- Closes the front and top of a steel electronics cabinet on a greenhouse cart, and carries a camera.
- Datum: the cabinet's lower front edge. The outside runs, as distance to the rear and height, from (0, 0) to (-20, 254), (34, 407) and (200, 407) mm.
- On both sides it meets the slanted edges of 1.5 mm side panels; the outer corners are 300 mm apart. At the bottom it meets the floor, at the back the rear wall.
- Camera: 1 kg, on a foot of 80 x 66 mm, held from below by one 1/4 inch screw 78 mm behind the datum. Its cable enters 150 mm behind the datum through a grommet that needs a 30 mm hole.
- Spray mist settles on it, and no water may get in.
- 20 cabinets a year.

Three separate panels would put two seams across the cabinet, right where water runs down. I make the lower front, the upper front and the roof from one strip of 1.5 mm DC01, bent by 24° at the crease and 71° at the brow. At 20 a year the laser and the press brake need no special tools, and the bends stiffen the thin sheet.

Only the edges toward the neighbours remain to be welded. The strip is 297.5 mm wide, a little less than the 300 mm between the outer corners. So the side panels' inner edges meet its cut edges 0.8 to 1 mm below the outside and leave a groove there, which the weld fills before it is ground round.

The roof has a 7 mm hole for the camera's screw and a 30 mm hole behind it for the grommet. By themselves, neither keeps water out: the roof is level, the screw's hole is 0.65 mm wider than the screw, the camera's foot has no seal of its own, and the grommet's membrane is slit for the cable. So I have both sealed when the camera is mounted, after coating: a closed ring of neutral silicone sealant goes round the screw's hole under the foot, and more over the slit round the cable. Whoever takes the camera off later has to renew the sealant. DC01 bends and welds well but rusts, so the whole cabinet is powder coated after welding.

The part in CadQuery (millimetres):

```python
"""Cabinet front. Lower front, upper front and roof in one strip. Its cut edges and those of the sides lie in corner seams, which are MAG welded and ground round.
x runs across from the middle, y to the rear and z up; the datum, the lower front edge, lies at y = -10, z = 495."""

import math
import cadquery as cq

THIN = 1.5
GROMMET = (30, 24)
CAB_X, CAB_FRONT_X, CAB_Z, CAB_BACK, CAB_SHOULDER_Z, FACET_DEPTH = 175, 150, 495, 190, 874, 37
CAB_PROFILE = [(-10, CAB_Z), (-30, 749), (24, 902), (CAB_BACK, 902)]  # y, z: foot, crease, brow, rear of the roof
CAB_TOP = CAB_PROFILE[2][1]
ROOF_GROMMET = (0, 140)
CAMERA_Y = 68

(FOOT_Y, _), (CREASE_Y, CREASE_Z), (BROW_Y, _), _ = CAB_PROFILE
SHOULDER_Y = CREASE_Y + FACET_DEPTH + (CAB_SHOULDER_Z - CREASE_Z) * (BROW_Y - CREASE_Y) / (CAB_TOP - CREASE_Z)
SIDE_PROFILE = [(FOOT_Y + FACET_DEPTH, CAB_Z), (CREASE_Y + FACET_DEPTH, CREASE_Z), (SHOULDER_Y, CAB_SHOULDER_Z), (CAB_BACK, CAB_SHOULDER_Z)]


def facet_angle(k):
    """The fold from the side panel into its lower, upper or roof facet."""
    a, b, front = cq.Vector(*SIDE_PROFILE[k]), cq.Vector(*SIDE_PROFILE[k + 1]), cq.Vector(*CAB_PROFILE[k])
    return math.degrees(math.atan2(CAB_X - CAB_FRONT_X, (b - a).normalized().cross(front - a).z))


FACETS = [facet_angle(k) for k in range(3)]
FRONT_HALF = CAB_FRONT_X - THIN * math.cos(math.radians(FACETS[0]))  # the side panels' inner edges meet the strip's cut edges; the seam is welded and dressed

runs = [cq.Vector(*q) - cq.Vector(*p) for p, q in zip(CAB_PROFILE, CAB_PROFILE[1:])]
normals = [cq.Vector(run.y, -run.x).normalized() for run in runs]  # into the cabinet
inside = []  # the profile's points on the inner face, mitred at the folds
for p, m, n in zip(CAB_PROFILE, [normals[0], *normals], [*normals, normals[-1]]):
    v = cq.Vector(*p) + (m + n) * (THIN / (1 + m.dot(n)))
    inside.append((v.x, v.y))

front = cq.Workplane("YZ").polyline(CAB_PROFILE + inside[::-1]).close().extrude(FRONT_HALF, both=True)

# bends at the crease and the brow, with an inner radius of one thickness
for outer, inner in zip(CAB_PROFILE[1:3], inside[1:3]):
    front = front.edges(cq.selectors.NearestToPointSelector((0, *outer))).fillet(2 * THIN)
    front = front.edges(cq.selectors.NearestToPointSelector((0, *inner))).fillet(THIN)

front = (
    front.copyWorkplane(cq.Workplane("XY", origin=(0, 0, CAB_TOP)))
    .pushPoints([(0, CAMERA_Y)])
    .hole(7, 5)  # 1/4-20 camera screw; a ring of sealant lies round it under the foot
    .pushPoints([ROOF_GROMMET])
    .hole(GROMMET[0], 5)  # the grommet's slit is sealed round the cable
)

result = front
```
